- Final shaft of a servo: driven by a pinion, it turns an arm flange.
- Datum: its axis, z = 0 at the housing joint.
- Bearings: 12 × 28 × 8 from z = −21.5 to −13.5; 15 × 32 × 9 from 15.5 to 24.5. A seal lip for a 15 mm shaft runs at about z = 27. The upper housing is lowered over the shaft.
- Driving pinion: 12 teeth, module 0.9, shift +0.4, 24.3 mm away, from z = −13 to 4.5. Above it on the same axis turns a wheel of Ø31.3, up to 13.5.
- Flange: 17 mm high from z = 30.3, with a 12 mm square hole, corners cut at 14.8 and the lower edge chamfered 0.5; held on by a 12 mm circlip.
- A sensor stud, Ø6.975 × 12, enters the lower end and must run true.
- Load: 39 N·m peak, with 1,000 N sideways at z = 38.3.
- 600 a year.

Gear and shaft are one piece, because a joint between them would have to pass 39 N·m. The centre distance gives 2 × 24.3 / 0.9 − 12 = 42 teeth. At 17 mm face they carry 39 / 0.0189 = 2,063 N. That calls for hardened flanks: 16MnCr5, turned from both ends, hobbed, case-hardened and ground. The square is left unhardened.

Above the gear a 16.6 mm collar clears the neighbouring wheel by 0.3 mm. The square measures 11.97 mm, with its corners turned to 14.6 so that the 15 mm bearing and seal pass over it. Its torsion stress is 39,000 / (0.208 × 11.97³) = 109 MPa. A 0.5 mm blend eases its root.

The 7 mm bore for the sensor stud is ground with the journals, so the stud turns true. Eight 5.5 mm holes lighten the gear and leave 2.7 mm under the tooth roots. The tip has the circlip groove and an M5 centre thread.

The part in build123d (millimetres):

```python
"""Output shaft. One piece with the output gear. Its origin lies on its axis in the plane of the housing joint."""

import math
from build123d import *

TOP_H = 26
LEAD_IN = 0.3
BOSS_H = 4
ROOF = 18.5
OUTPUT_ROOF = 15.5
DECK = -6
SUMP = -13.5
BOSS_TOP = TOP_H + BOSS_H
STAGES = {4: (0.9, 12, 42), 3: (0.6, 12, 51), 2: (0.5, 12, 54), 1: (0.4, 13, 62)}
SHIFT, BACKLASH, PRESSURE_ANGLE = 0.4, 0.04, 20
TOPPING = 0.1  # modules off the pinions' tips, which leaves a land of 0.4 module or more for the case
BEARINGS = {"6002": (15, 32, 9), "6001": (12, 28, 8), "606": (6, 17, 6), "625": (5, 16, 5), "695": (5, 13, 4)}  # bore, outside, width
BUSH_BORE = 8
BUSH_L = 8
BUSH_PLAY = 0.03
GAP = 0.5
END_FLOAT = 0.15
RING_PLAY = 0.005
JOURNALS = {name: inside - RING_PLAY for name, (inside, _, _) in BEARINGS.items()}
SHOULDER = ROOF - END_FLOAT


def polar(centre, radius, angle):
    return centre[0] + radius * math.cos(math.radians(angle)), centre[1] + radius * math.sin(math.radians(angle))


def tip_d(module, teeth, shift):
    return module * (teeth + 2 + 2 * shift - 2 * TOPPING * (shift > 0))


WHEELS = {"third": (3, 10, 11.2, 4.5, 13.5), "second": (2, 6.6, 7.5, 14, 18), "first": (1, 5.5, 6.2, DECK + GAP, -1.5)}
PILOTS = {"third": (12, 3), "second": (8, 2), "first": (6.6, 2)}  # diameter and length
PILOT_GRIP = 0.015
GEAR_Z, HUB_R = (SUMP + GAP, 4), 0.6  # the output gear, and its blend into the shaft
GEAR_HOLES, GEAR_HOLE_D, GEAR_HOLE_CIRCLE = 8, 5.5, 24  # lighten the output gear
THIRD_COLLAR_D, SECOND_SHANK_D = 9.2, 6.1  # under the teeth's roots, so that the hob runs out
PINION_TIP = {stage: tip_d(module, pinion, SHIFT) for stage, (module, pinion, _) in STAGES.items()}
WHEEL_TIP = {stage: tip_d(module, wheel, -SHIFT) for stage, (module, _, wheel) in STAGES.items()}
SPLINES = {name: larger for name, (_, _, larger, _, _) in WHEELS.items()}
PILOT_STEPS = {name: d + PILOT_GRIP for name, (d, _) in PILOTS.items()}
PILOT_CONES = {name: (PILOT_STEPS[name] - SPLINES[name]) / 2 for name in WHEELS}  # lead from the spline up onto the step
HORN_Z = BOSS_TOP + 0.3
SKIRT_H = 3
DISC_H = 5
HUB_H = 9
HORN_H = SKIRT_H + DISC_H + HUB_H
SQUARE = 12
SQUARE_PLAY = 0.03
SQUARE_D = 14.6
SQUARE_R = 0.5
TIP_D, TIP_CHAMFER, SHAFT_TIP = 11.9, 0.6, HORN_Z + HORN_H + 2.5
CLIP_D = 11.5
CLIP_GROOVE_W = 1.1
CLIP_Z = HORN_Z + HORN_H + 0.05
SHAFT_THREAD, SHAFT_THREAD_L, SHAFT_DRILLED = 5, 8, 11
WAIST_D, COLLAR_D = 14, 16.6
SHAFT_END = SUMP - BEARINGS["6001"][2]
REGISTER = [(7, 12.5), (6.8, 14)]  # the ground bore for the sensor stud, and the drilled hole behind it
SHAFTS = {
    "output": [(JOURNALS["6001"], SHAFT_END, LEAD_IN), (WAIST_D, SUMP, 0), (WHEEL_TIP[4], GEAR_Z[0], 0), (COLLAR_D, GEAR_Z[1], 0),
               (JOURNALS["6002"], OUTPUT_ROOF - END_FLOAT, (JOURNALS["6002"] - SQUARE_D) / 2), (SQUARE_D, HORN_Z, TIP_CHAMFER),
               (TIP_D, HORN_Z + HORN_H - 0.2, TIP_CHAMFER), (0, SHAFT_TIP, 0)],
    "third": [(BUSH_BORE - BUSH_PLAY, SUMP - BUSH_L + GAP, LEAD_IN), (THIRD_COLLAR_D, SUMP, 0), (PINION_TIP[4], GEAR_Z[0], 0),
              (PILOT_STEPS["third"], WHEELS["third"][3], PILOT_CONES["third"]), (SPLINES["third"], WHEELS["third"][3] + PILOTS["third"][1], LEAD_IN),
              (THIRD_COLLAR_D, WHEELS["third"][4], 0), (BUSH_BORE - BUSH_PLAY, SHOULDER, LEAD_IN), (0, ROOF + BUSH_L - GAP, 0)],
    "second": [(JOURNALS["625"], DECK - BEARINGS["625"][2], LEAD_IN), (SECOND_SHANK_D, DECK, 0), (PINION_TIP[3], WHEELS["third"][3] - GAP, 0),
               (PILOT_STEPS["second"], WHEELS["second"][3], PILOT_CONES["second"]), (SPLINES["second"], WHEELS["second"][3] + PILOTS["second"][1], LEAD_IN / 2),
               (JOURNALS["606"], SHOULDER, LEAD_IN), (0, SHOULDER + BEARINGS["606"][2], 0)],
    "first": [(JOURNALS["695"], DECK - BEARINGS["695"][2], LEAD_IN), (SPLINES["first"], DECK, LEAD_IN / 2),
              (PILOT_STEPS["first"], WHEELS["first"][4] - PILOTS["first"][1], PILOT_CONES["first"]), (PINION_TIP[2], WHEELS["first"][4], 0),
              (JOURNALS["695"], SHOULDER, LEAD_IN), (0, SHOULDER + BEARINGS["695"][2], 0)],
}
TEETH = {"output": (STAGES[4][0], STAGES[4][2], -SHIFT, *GEAR_Z),
         "third": (*STAGES[4][:2], SHIFT, GEAR_Z[0], WHEELS["third"][4]),
         "second": (*STAGES[3][:2], SHIFT, SHAFTS["second"][2][1], SHOULDER),
         "first": (*STAGES[2][:2], SHIFT, DECK, SHOULDER)}
TAP_DRILL = {2.5: 2.05, 3: 2.5, 4: 3.3, 5: 4.2}


def level(z):
    return Plane.XY.offset(z)


def half_section(points):
    """A face to revolve about z, from (radius, height) corners."""
    with BuildSketch(Plane.XZ) as section:
        with BuildLine():
            Polyline(*points, close=True)
        make_face()
    return section.sketch


def bore(z, way, steps, mouth=LEAD_IN, point=False):
    """The section of a stepped hole that starts at height z and goes up (1) or down (-1). steps: diameter, depth of its end."""
    radius = steps[0][0] / 2
    points, depth = [(0, 0), (radius + mouth, 0)], mouth
    for d, end in steps:
        points += [(d / 2, depth), (d / 2, end)]
        depth = end
    points.append((0, depth + point * steps[-1][0] / 2 / math.tan(math.radians(70))))
    return half_section([(r, z + way * h) for r, h in dict.fromkeys(points)])


def cut_bores(places, section):
    """Takes a revolved hole out of the part in hand at each place."""
    hole = revolve(section, Axis.Z, mode=Mode.PRIVATE)
    with Locations(*places):
        add(hole, mode=Mode.SUBTRACT)


def circles(part, d, z):
    return [edge for edge in part.edges().filter_by(GeomType.CIRCLE) if abs(edge.radius - d / 2) + abs(edge.center().Z - z) < 0.01]


def gear_outline(module, teeth, shift, between=None, thinning=BACKLASH):
    """Involute teeth, the first one on +x. between: the two diameters that a spline of these teeth is cut down to."""
    alpha = math.radians(PRESSURE_ANGLE)
    base = module * teeth / 2 * math.cos(alpha)
    root, tip = (d / 2 for d in between or (module * (teeth - 2.5 + 2 * shift), tip_d(module, teeth, shift)))
    involute = lambda angle: math.tan(angle) - angle
    at_base = (math.pi / 2 + 2 * shift * math.tan(alpha) - thinning / module) / teeth + involute(alpha)
    half = lambda r: math.degrees(at_base - involute(math.acos(min(base / r, 1))))
    start = base if base - root > 0.05 else root
    radii = [start + (tip - start) * f for f in (0, 0.15, 0.4, 0.7, 1)]
    with BuildSketch() as outline:
        with BuildLine():
            for k in range(teeth):
                at = lambda r, angle: polar((0, 0), r, 360 * k / teeth + angle)
                for side in (-1, 1):
                    Spline(*[at(r, side * half(r)) for r in radii])
                    if start > root:
                        Line(at(root, side * half(start)), at(start, side * half(start)))
                ThreePointArc(at(tip, -half(tip)), at(tip, 0), at(tip, half(tip)))
                ThreePointArc(at(root, half(start)), at(root, 180 / teeth), at(root, 360 / teeth - half(start)))
        make_face()
    return outline.sketch


def shaft_lengths(name):
    """The outline of each length of a shaft, as (radius, height) from its lower end up."""
    steps, outlines = SHAFTS[name], []
    crest = steps.index(max(steps))
    for k, ((d, z0, lead), (_, z1, _)) in enumerate(zip(steps, steps[1:])):
        below, above = (lead, 0) if k < crest else (0, lead)
        outlines.append(list(dict.fromkeys([(d / 2 - below, z0), (d / 2, z0 + below), (d / 2, z1 - above), (d / 2 - above, z1)])))
    return outlines


def shaft_section(name):
    corners = [(round(r, 4), z) for outline in shaft_lengths(name) for r, z in outline]
    return half_section(list(dict.fromkeys([(0, corners[0][1]), *corners, (0, corners[-1][1])])))


def cut_teeth(module, teeth, shift, z0, z1):
    """Takes the tooth gaps out of the part in hand."""
    with BuildSketch(level(z0)) as gaps:
        Circle(tip_d(module, teeth, shift) / 2 + module)
        add(gear_outline(module, teeth, shift), mode=Mode.SUBTRACT)
    extrude(gaps.sketch, amount=z1 - z0, mode=Mode.SUBTRACT)


def round_the_square():
    """What is milled off the output shaft for the flange's seat"""
    with BuildPart() as waste:
        with BuildSketch(level(HORN_Z)):
            Circle(SQUARE_D)
            Rectangle(SQUARE - SQUARE_PLAY, SQUARE - SQUARE_PLAY, mode=Mode.SUBTRACT)
        extrude(amount=HORN_H)
        fillet(waste.faces().sort_by(Axis.Z)[0].inner_wires()[0].edges(), SQUARE_R)
    return waste.part


with BuildPart() as shaft:
    revolve(shaft_section("output"), Axis.Z)
    fillet(circles(shaft, COLLAR_D, GEAR_Z[1]), HUB_R)
    add(round_the_square(), mode=Mode.SUBTRACT)
    with BuildSketch(level(CLIP_Z)):
        Circle(TIP_D)
        Circle(CLIP_D / 2, mode=Mode.SUBTRACT)
    extrude(amount=CLIP_GROOVE_W, mode=Mode.SUBTRACT)
    cut_bores([(0, 0)], bore(SHAFT_TIP, -1, [(SHAFT_THREAD, SHAFT_THREAD_L), (TAP_DRILL[SHAFT_THREAD], SHAFT_DRILLED)], point=True))
    cut_bores([(0, 0)], bore(SHAFT_END, 1, REGISTER, point=True))
    cut_bores(PolarLocations(GEAR_HOLE_CIRCLE / 2, GEAR_HOLES).locations, bore(GEAR_Z[0], 1, [(GEAR_HOLE_D, GEAR_Z[1] - GEAR_Z[0])], 0))
    cut_teeth(*TEETH["output"])

result = shaft.part
```
